- The stationary jaw of a milling vise; it backs a replaceable gripping plate.
- Datum: seat on the bed z = 0, outer face x = 0, centreline y = 0.
- Bed: two rails, 152 mm over both, with a 56 mm gap between them.
- Cross key in the rails: 10.02 mm wide, centred at x = 22.5, standing 3 mm above the bed.
- Two M12 screws come up through the bed at x = 36, y = ±64, and reach z = 18.
- Gripping plate, 162 x 44 x 16 mm, backs onto x = 48. Two M10 screws at y = ±50, z = 21 reach 15 mm in. The same plate must also fit the outer face and stand about 5 mm above the jaw there.
- Load: 29 kN toward the outer face, anywhere up to z = 44.
- Coolant and chips. 3,000 a year.

This is a plain block with holes, so I mill it from C45 bar and grind it: 48 x 152 x 39 mm. The 39 mm height leaves the 5 mm step under a 44 mm plate.

- With the load at z = 44 the jaw tips about its outer edge. Each M12 screw then pulls 29 kN x 44 / 36 / 2 = 18 kN. The threads are 22 mm deep, so the screws cannot bottom.
- The key slot is 3.3 mm deep. That leaves 0.3 mm over the key, so the jaw seats on the bed and not on the key.
- The M10 threads run right through, so one pair of holes serves both faces. They pass the M12 holes with 3 mm of steel between.
- The top edges have a 0.6 mm chamfer.

The part in CadQuery (millimetres):

```python
"""Fixed jaw."""

from math import radians, tan
import cadquery as cq

JAW_W = 152
FIXED_L = 48
JAW_H = 39
EDGE = 0.6
KEY_X, KEY_W, KEY_H, KEY_SUNK = 22.5, 10, 8, 5  # DIN 6885 key 10 x 8
KEY_ROOM = 0.3
BOLT = (12, 60)
BOLT_X = 36
BOLT_Y = 64
BOLT_TAP = 22
PLATE_SCREW, SCREW_Y, SCREW_Z = (10, 20), 50, 21  # ISO 4762 M10; the outer faces of the jaws take the plates too
METRIC = {5: (0.8, 5.5, 10, 8.5, 4), 6: (1, 6.6, 11, 10, 5), 10: (1.5, 11, 18, 16, 8), 12: (1.75, 13.5, 20, 18, 10)}


def tap_drill(d, thread):
    """Diameter and full depth of the hole for a blind thread."""
    pitch = METRIC[d][0]
    return round(d - pitch - 0.01, 1), thread + 2 * pitch


def tapped_hole(d, thread):
    """A blind tapped hole along -z, with the point of its drill."""
    core, depth = tap_drill(d, thread)
    return (
        cq.Workplane("XZ")
        .polyline([(0, 0), (0, -depth - core / 2 * tan(radians(20))), (core / 2, -depth), (core / 2, -thread), (d / 2, -thread), (d / 2, 0)])
        .close()
        .revolve(360, (0, 0), (0, 1))
    )


jaw = (
    cq.Workplane("XY")
    .box(FIXED_L, JAW_W, JAW_H, centered=(False, True, False))
    .faces(">Z")
    .edges()
    .chamfer(EDGE)
)
keyway = (
    cq.Workplane("XY")
    .box(KEY_W, JAW_W, KEY_H - KEY_SUNK + KEY_ROOM, centered=(True, True, False))
    .translate((KEY_X, 0, 0))
)
jaw = jaw.cut(keyway)

bolt_hole = tapped_hole(BOLT[0], BOLT_TAP).rotate((0, 0, 0), (1, 0, 0), 180)
for side in (1, -1):
    jaw = jaw.cut(bolt_hole.translate((BOLT_X, side * BOLT_Y, 0)))

screw_holes = (
    cq.Workplane("YZ")
    .pushPoints([(side * SCREW_Y, SCREW_Z) for side in (1, -1)])
    .circle(PLATE_SCREW[0] / 2)
    .extrude(FIXED_L)
)
jaw = jaw.cut(screw_holes)

result = jaw
```
